One level carrier per delivery robot, 200 a year, holds 2.5 kg of electronics on two 30 mm wide rails with M5 threads at (±144,±70) mm from its centre (x right, y rear), between 30 mm square posts at (±174,±155). M4 screws from above hold the computer at (-72,-95)±(45,66), motor driver (-72,105)±(38.5,71), fuse (98,200±28), lidar (±53,-205), release knob (-98±16,228) and corner grilles (±118.6,±249.5) and (±182.9,±206.3); others pass through for switch panel (±30,241), front panel (±92,-248) and sensor brackets (±57.7,217.1) and (±77,212), while 7 mm screw heads of the rear panel drop in at (±92,248). Circuit boards that need air beneath stand at (74,90)±(50,75) and (74,-90)±(45,50), 16 mm motor sockets sit at (±180,-45), cables pass through 20 mm bushings, and side covers screw on at y=±70, 17 mm up, their inner faces at x=±216 leaning in about 1.5 degrees.

This is a flat part with many holes, so it is laser-cut from one sheet of 3 mm aluminium 5052-H32. The rails leave 258 mm unsupported. With 25 N in the middle, and the air windows taken out of the section, it sags about 0.2 mm.

The outline is 410 × 516 mm before the tabs, with its corners cut off and rounded. Four tabs, 22 mm wide, are bent up at the sides and lean with the covers, so that their screws pull square.

The M4 screws that end in the tray get clinch nuts, as the underside is out of reach once the tray lies on its rails. The boards stand on clinched standoffs over two windows of 70 × 80 mm, which let air reach their undersides. The posts pass through openings with 0.4 mm of play. Holes for nuts and standoffs are drilled after cutting, since a clinched part needs a clean, round hole.

CAD program (CadQuery, mm):

```python
"""Tray."""

import math
import cadquery as cq

POST = 30
POST_X = 174
POST_Y = 155
BEARER = 30
BEARER_SCREW_Y = 70
DECK_T = 3  # tray, deck and top frame
TRAY_Z = 303
FLANK_SCREW, FLANK_TAB = (70, 320), 22  # y, z: behind the fender; width of the tray's tabs
GRILLE_LUGS = [(-32, 13), (45, 21)]
PANEL_PEG = (92, 248)
SPEAKER_AT = (153, 246, 365)
SPEAKER_TURN = 28
MOTOR_SOCKET, M16_HOLE = (180, -45), 16.2  # under the tray, behind the fender
RELEASE_AT = (-98, 228)
RELEASE_SCREWS = 32
HOLDER_SCREW = (30, 241)
DROP_FOOT = (10, 13)
REAR_DROP = (64, 202, 15)
LIDAR_Y = -205
LIDAR_FOOT = 53
COMPUTER_AT, COMPUTER_SIZE = (-72, -95), (110, 120, 48)
DRIVER_AT, DRIVER_SIZE = (-72, 105), (97, 130, 32)
FUSE_AT, FUSE_SIZE = (98, 200), (30, 44, 24)
POWER_AT, POWER_SIZE = (74, 90), (110, 160)
CONTROL_AT, CONTROL_SIZE = (74, -90), (100, 110)
BOARD_EDGE = 5
TRAY_WAYS = {"left": (-90, -8), "right": (90, -8), "front": (0, -156), "power": (40, 184), "rear": (5, 184), "release": (-28, 215)}  # bushed cable ways


def both(*points):
    """Points and their mirror images in x."""
    return [(s * x, y) for x, y in points for s in (1, -1)]


def four(*points):
    return [(x, t * y) for x, y in both(*points) for t in (1, -1)]


def around(at, points):
    return [(at[0] + x, at[1] + y) for x, y in points]


def drop_places(x, y, turn):
    """Where the two drop sensors' brackets of one end hang; each looks along its own -y."""
    return [cq.Location((side * x, y, 0), (0, 0, 1), side * turn if y < 0 else 180 - side * turn) for side in (1, -1)]


REAR_DROPS = drop_places(*REAR_DROP)


def drop_screws(brackets):
    return [(at * cq.Location((x, -y, 0))).toTuple()[0][:2] for at in brackets for x, y in both(DROP_FOOT)]


def grille_screw(u, deep):
    turn = math.radians(SPEAKER_TURN)
    return (SPEAKER_AT[0] + u * math.cos(turn) - deep * math.sin(turn),
            -SPEAKER_AT[1] + u * math.sin(turn) + deep * math.cos(turn))


GRILLE_SCREWS = [grille_screw(u, deep) for u, deep in GRILLE_LUGS]

FLANK_X = 216.138  # hollow side of the cover at the flank screws
FLANK_LEAN = math.radians(1.55)
PANEL_PLAY = 0.2  # between a flat flange and the hollow side of a cover
BEARER_X = POST_X - POST / 2 - BEARER / 2
BEARER_SCREWS = four((BEARER_X, BEARER_SCREW_Y))


def unit_holes(size):
    """The holes in the end flanges of a boxed unit."""
    return four((size[0] / 2 - 10, size[1] / 2 + 6)) if size[0] > 40 else [(0, side * (size[1] / 2 + 6)) for side in (1, -1)]


def board_holes(size):
    return four((size[0] / 2 - BOARD_EDGE, size[1] / 2 - BOARD_EDGE))


RELEASE_HOLES = around(RELEASE_AT, both((RELEASE_SCREWS / 2, 0)))
TRAY_NUTS = [*around(COMPUTER_AT, unit_holes(COMPUTER_SIZE)), *around(DRIVER_AT, unit_holes(DRIVER_SIZE)), *around(FUSE_AT, unit_holes(FUSE_SIZE)), *both((LIDAR_FOOT, LIDAR_Y)),
             *four(*GRILLE_SCREWS), *RELEASE_HOLES]
TRAY_STANDOFFS = around(POWER_AT, board_holes(POWER_SIZE)) + around(CONTROL_AT, board_holes(CONTROL_SIZE))


def rounded_windows(points, width, height, radius):
    """Cutters for openings with rounded corners."""
    return cq.Workplane("XY").pushPoints(points).rect(width, height).extrude(DECK_T).edges("|Z").fillet(radius)


def make_tab(y):
    """A bent tab for the right flank, with its screw hole."""
    seat = cq.Plane(
        origin=(FLANK_X, y, FLANK_SCREW[1] - TRAY_Z),
        xDir=(0, 1, 0),
        normal=(math.cos(FLANK_LEAN), 0, math.sin(FLANK_LEAN)),
    )

    def x_at(z, deep):
        """Where a plane set in from the seat passes the height z."""
        return FLANK_X - (deep + (z - seat.origin.z) * math.sin(FLANK_LEAN)) / math.cos(FLANK_LEAN)

    root_x = x_at(0, PANEL_PLAY)
    inner_x = x_at(DECK_T, PANEL_PLAY + DECK_T)
    tip = seat.toWorldCoords((0, 8, -PANEL_PLAY))
    inner_tip = seat.toWorldCoords((0, 8, -PANEL_PLAY - DECK_T))
    tab = (
        cq.Workplane("XZ", origin=(0, y, 0))
        .polyline([(190, 0), (root_x, 0), (tip.x, tip.z), (inner_tip.x, inner_tip.z), (inner_x, DECK_T), (190, DECK_T)])
        .close()
        .extrude(FLANK_TAB / 2, both=True)
    )
    tab = tab.edges("|Y").edges(">X").fillet(2 * DECK_T)
    tab = tab.edges("|Y").edges(cq.selectors.NearestToPointSelector((inner_x, y, DECK_T))).fillet(DECK_T)
    return tab.cut(cq.Workplane(seat).circle(5.4 / 2).extrude(-5))


def make_tray():
    quarter = [(135, 258), (200, 205), (205, 120)]
    half = quarter + [(x, -y) for x, y in reversed(quarter)]
    tray = (
        cq.Workplane("XY")
        .polyline(half + [(-x, y) for x, y in reversed(half)])
        .close()
        .extrude(DECK_T)
        .edges("|Z")
        .fillet(20)
    )
    tray = tray.cut(rounded_windows(four((POST_X, POST_Y)), POST + 0.8, POST + 0.8, 2.4))
    for diameter, points in [
        (5.5, BEARER_SCREWS),
        (4.5, both(HOLDER_SCREW, (PANEL_PEG[0], -PANEL_PEG[1])) + drop_screws(REAR_DROPS)),
        (7.6, both(PANEL_PEG)),
        (20, list(TRAY_WAYS.values())),
        (M16_HOLE, both(MOTOR_SOCKET)),
        (5.4, TRAY_NUTS),
        (4.2, TRAY_STANDOFFS),
    ]:
        tray = tray.cut(cq.Workplane("XY").pushPoints(points).circle(diameter / 2).extrude(DECK_T))
    tray = tray.cut(rounded_windows([POWER_AT, CONTROL_AT], 70, 80, 10))  # air for the boards
    for end in (1, -1):  # for the flanks
        tab = make_tab(end * FLANK_SCREW[0])
        tray = tray.union(tab).union(tab.mirror("YZ"))
    return tray


result = make_tray()
```
